At the lowest point of a drone's spray tank this part closes the threaded outlet, holds the suction filter in place and carries the hose elbow; 50 are needed a year. Measured from the tank's face, the neck has an M36 × 2 thread, a flange 2 mm thick and a narrow sealing lip 29.6 to 32 mm across that ends at 14 mm; the filter's flange, 26 mm across, ends at 15.6 mm, and round it lies a rubber gasket 35.5 mm outside and 2 mm thick. The elbow has an M12 × 1.5 stud 7 mm long, and crews unscrew the whole by hand, with wet gloves, to clean the filter.

Polypropylene stands the disinfectant and is stiff enough for a hand-tight thread. At 50 a year it is turned from bar, and the grips are milled.

The flat floor inside comes to rest on the filter's flange at 15.6 mm. That clamps the filter and also sets the seal: the lip ends at 14 mm, so the 2 mm gasket closes to 1.6 mm, a squeeze of a fifth, however hard the cap is turned. Next to the floor the bore opens to 36.6 mm for 4 mm, which gives the gasket room and keeps it in the cap when it comes off.

The end wall is 7 mm thick, so the elbow's M12 × 1.5 stud has its full length of thread. The outside is 44 mm. Ten flutes 1.2 mm deep give wet gloves a hold and leave 2.5 mm of wall over the relief. The rim stops 1 mm above the neck's flange.

CAD program (OpenSCAD, mm):

```openscad
// Outlet cap.

$fn = 96;

OUTLET_NECK = [28, 42, 36, 14, 22, 1.6, 29.6, 32, 1];
CAP_RIM_Z = 3;
CAP_RELIEF = [0.3, 4];
OUTLET_FLUTES = [10, 8, 1.2];
FLUTE_DROP = 6;
OUTLET_CAP_D = 44;
OUTLET_CAP_TOP = 7;
OUTLET_THREAD = 12;


// Finger grips round a knob or cap, from the foot upward.
module flutes(outside, count, d, depth, foot) {
    for (k = [0 : count - 1])
        rotate([0, 0, k * 360 / count])
            translate([outside / 2 + d / 2 - depth, 0, foot])
                cylinder(d = d, h = outside);
}

// A cap as it sits on its neck; the thread's relief keeps the gasket.
module screw_cap(d, top, neck, hole) {
    thread = neck[2] / 2;
    low = CAP_RIM_Z;
    seat = neck[3] + neck[5];

    rotate_extrude()
        polygon([
            [hole / 2, seat],
            [thread + CAP_RELIEF[0], seat],
            [thread + CAP_RELIEF[0], seat - CAP_RELIEF[1]],
            [thread, seat - CAP_RELIEF[1]],
            [thread, low],
            [d / 2, low],
            [d / 2, seat + top - 1.5],
            [d / 2 - 1.5, seat + top],
            [hole / 2, seat + top]
        ]);
}


difference() {
    screw_cap(OUTLET_CAP_D, OUTLET_CAP_TOP, OUTLET_NECK, OUTLET_THREAD);
    flutes(OUTLET_CAP_D, OUTLET_FLUTES[0], OUTLET_FLUTES[1], OUTLET_FLUTES[2],
           OUTLET_NECK[3] - FLUTE_DROP);
}
```
